An aircraft's tailplane is bolted between two round booms. This part closes each end of it and meets the boom's fairing.

Distances are aft from the leading edge, on the chord line.

- Tailplane: symmetrical section, 294 mm chord, 37 mm thick, 0.8 mm skins that end 38 mm short of the boom's axis.
- Inside it, foam stops 10 mm short of the skins' ends. A 4 mm rear web has its front at 198 mm, and its hinge lugs reach forward to 195 mm.
- Boom fairing: 26 mm radius back to 214 mm, then tapering.
- A 20 mm spar tube passes through at 49 mm, a 14 mm cable way at 106 mm and a 3 mm hinge wire at 219 mm.
- At 179 mm an M5 screw comes through the boom and draws the tailplane against it.
- The elevator turns just inboard of the part, behind the hinge wire.
- Load: 160 N up or down at each end, mostly through the spar.
- Rain and sun. Two per aircraft, 80 a year.

The end face has to fit a round fairing along the whole chord, which suits sintered PA12 and no tool. As the section is symmetrical, one shape turned over serves both ends.

Outside, the part carries on the tailplane's section up to the fairing. Its face is hollowed to the fairing's radius plus 0.4 mm, so it wraps the curve with room for paint. The screw closes this gap along the chord line, where the face bears hard on the paint; above and below that line it stays clear. Inward, a plug reaches about 10 mm under the skins and is bonded there.

The inside is pocketed to save mass. The end wall is 2 mm at its thinnest, and full-depth webs remain where force enters: 2.9 mm on each side of the spar's 20.2 mm hole, round the screw and round the hinge wire. A 6 mm hole takes a threaded insert for the M5. The wire's 3.3 mm hole runs right through, so that the neighbouring fin keeps the wire in.

The part in FreeCAD (millimetres):

```python
"""Stabilizer cap, in its place on the aircraft: x runs left from the middle plane, y aft with the leading edge at 2466, z up with the chord line at 618."""

import math
import FreeCAD as App
import Part
from FreeCAD import Vector

BOND = 0.12  # glue line on a formed skin
SURFACE_CHORD, SURFACE_HALF, EDGE_HALF, HINGE_V = 75, 12, 0.7, 0.85
WEB_Y = -17
WEB_T = 4
WIRE_D = 3
BOOM_X = 505
BOOM_Z = 618
BOOM_D = 50
TAIL_WALL = 0.8
STAB_LE, STAB_CHORD, STAB_THICK, STAB_HALF = 2466, 294, 37, 467
STAB_SPAR_Y = 2515
STAB_SPAR = (20, 1, -490, 490)
STAB_CABLE_Y = 2572
STAB_CABLE_D = 14
STAB_BOLT_Y = 2645
BLISTER_FRONT, BLISTER_TAPER, BLISTER_END = 2340, 2680, 2808
X = Vector(1, 0, 0)
Y = Vector(0, 1, 0)


def steps(a, b, count):
    return [a + (b - a) * k / (count - 1) for k in range(count)]


def where(rising, low=0.0, high=1.0):
    """Where a rising function passes zero."""
    for _ in range(24):
        middle = (low + high) / 2
        low, high = (middle, high) if rising(middle) < 0 else (low, middle)
    return middle


def closed(*runs):
    """A flat face bounded by runs of points: each run is a smooth curve, and straight lines join the runs."""
    edges = []
    for run, following in zip(runs, runs[1:] + runs[:1]):
        curve = Part.BSplineCurve()
        curve.interpolate(Points=run, Parameters=[float(k) for k in range(len(run))])
        edges.append(curve.toShape())
        if (run[-1] - following[0]).Length > 1e-6:
            edges.append(Part.LineSegment(run[-1], following[0]).toShape())
    return Part.Face(Part.Wire(edges))


def zone(low, high):
    """A box between two corners."""
    size = Vector(*high) - Vector(*low)
    return Part.makeBox(size.x, size.y, size.z, Vector(*low))


def bores(holes):
    """Drilled holes, each given by its start, direction, diameter and depth."""
    return [Part.makeCylinder(d / 2, depth, start, way) for start, way, d, depth in holes]


def foil(v, chord, thick, flap=SURFACE_CHORD, hinge_half=SURFACE_HALF, edge=EDGE_HALF):
    """A point on one side of an airfoil, as distance and height: a round nose, a faired middle and a straight wedge behind the hinge."""
    crest, hinge, wedge = 0.3 * chord, chord - flap, (hinge_half - edge) / flap
    if v >= HINGE_V:
        aft = flap * (v - HINGE_V) / (1 - HINGE_V)
        return hinge + aft, hinge_half - wedge * aft
    s = hinge * (1 - math.cos(v / HINGE_V * math.pi / 2))
    if s < crest:
        x = s / chord
        half = thick / 2 * (2.969 * math.sqrt(x) - 1.26 * x - 3.516 * x ** 2 + 2.843 * x ** 3 - 1.015 * x ** 4)  # NACA four-digit nose
    else:
        u = (s - crest) / (hinge - crest)
        half = thick / 2 + (hinge_half - thick / 2) * u * u * (3 - 2 * u) - wedge * (hinge - crest) * u * u * (u - 1)
    return s, half


def stab_point(x, v, up, depth=0):
    """A point of the stabilizer's section at x, depth under the surface."""
    def surface(v):
        s, h = foil(v, STAB_CHORD, STAB_THICK)
        return Vector(x, STAB_LE + s, BOOM_Z + up * h)
    p = surface(v)
    if depth:
        normal = X.cross(surface(min(v + 1e-3, 1)) - surface(max(v - 1e-3, 0))).normalize()
        p = p - normal * (up * depth)
    return p if v else Vector(x, p.y, BOOM_Z)


def side_line(point, station, up, depth=0, end=None):
    """One side of an airfoil from its nose to its trailing edge, or to y = end."""
    last = 1 if end is None else where(lambda v: point(station, v, up, depth).y - end)
    return [point(station, v, up, depth) for v in steps(0, last, 21)]


def airfoil(point, station, depth=0, end=None):
    return closed(side_line(point, station, 1, depth, end)[::-1], side_line(point, station, -1, depth, end))


ELEVATOR_Y = STAB_LE + STAB_CHORD - SURFACE_CHORD
BLISTER_R = BOOM_D / 2 + 0.15 + TAIL_WALL


def blister(depth, front=BLISTER_FRONT):
    """The fin's swelling round the boom."""
    r, tail = BLISTER_R - depth, (5 - depth, BLISTER_END - 3)
    # the taper is an arc that leaves the cylinder tangentially
    inward, aft = r - tail[0], tail[1] - BLISTER_TAPER
    bend = (inward ** 2 + aft ** 2) / (2 * inward)
    half_angle = math.atan2(aft, bend - inward) / 2

    def at(radius, y):
        return Vector(BOOM_X - radius, y, BOOM_Z)

    middle = at(r - bend * (1 - math.cos(half_angle)), BLISTER_TAPER + bend * math.sin(half_angle))
    taper = Part.Arc(at(r, BLISTER_TAPER), middle, at(*tail)).toShape()
    rest = Part.makePolygon([at(*tail), at(0, tail[1]), at(0, front), at(r, front), at(r, BLISTER_TAPER)])
    profile = Part.Face(Part.Wire([taper] + rest.Edges))
    return profile.revolve(Vector(BOOM_X, 0, BOOM_Z), Y, 360)


STAB_WEB_FRONT = ELEVATOR_Y + WEB_Y - WEB_T
CAP_FACE = BOOM_X - BLISTER_R - 0.4


def make_stabilizer_cap():
    """The left end of the stabilizer, which sits on the fin's blister; turned over, it is the right end."""
    pockets = airfoil(stab_point, CAP_FACE - 2, TAIL_WALL + 1.7, ELEVATOR_Y + 52).extrude(X * -30)
    for front, rear in ((STAB_SPAR_Y - STAB_SPAR[0] / 2 - 3, STAB_SPAR_Y + STAB_SPAR[0] / 2 + 3), (STAB_BOLT_Y - 8, STAB_WEB_FRONT - 2), (ELEVATOR_Y - 5, ELEVATOR_Y + 5)):
        pockets = pockets.cut(zone((0, front, 500), (600, rear, 700)))  # webs round spar, bolt and hinge wire

    cap = airfoil(stab_point, STAB_HALF + 0.1).extrude(X * 21)
    plug = airfoil(stab_point, STAB_HALF + 1, TAIL_WALL + BOND, STAB_WEB_FRONT - 4).extrude(X * -11)
    cap = cap.fuse(plug).removeSplitter()
    cap = cap.cut(blister(-0.4))
    cap = cap.cut(pockets)
    sizes = (STAB_SPAR_Y, STAB_SPAR[0] + 0.2, 60), (STAB_CABLE_Y, STAB_CABLE_D, 60), (STAB_BOLT_Y, 6, 38), (ELEVATOR_Y, WIRE_D + 0.3, 60)
    for bore in bores([(Vector(BOOM_X, y, BOOM_Z), X * -1, d, depth) for y, d, depth in sizes]):
        cap = cap.cut(bore)
    return cap.removeSplitter()


result = make_stabilizer_cap()
Part.show(result)
```
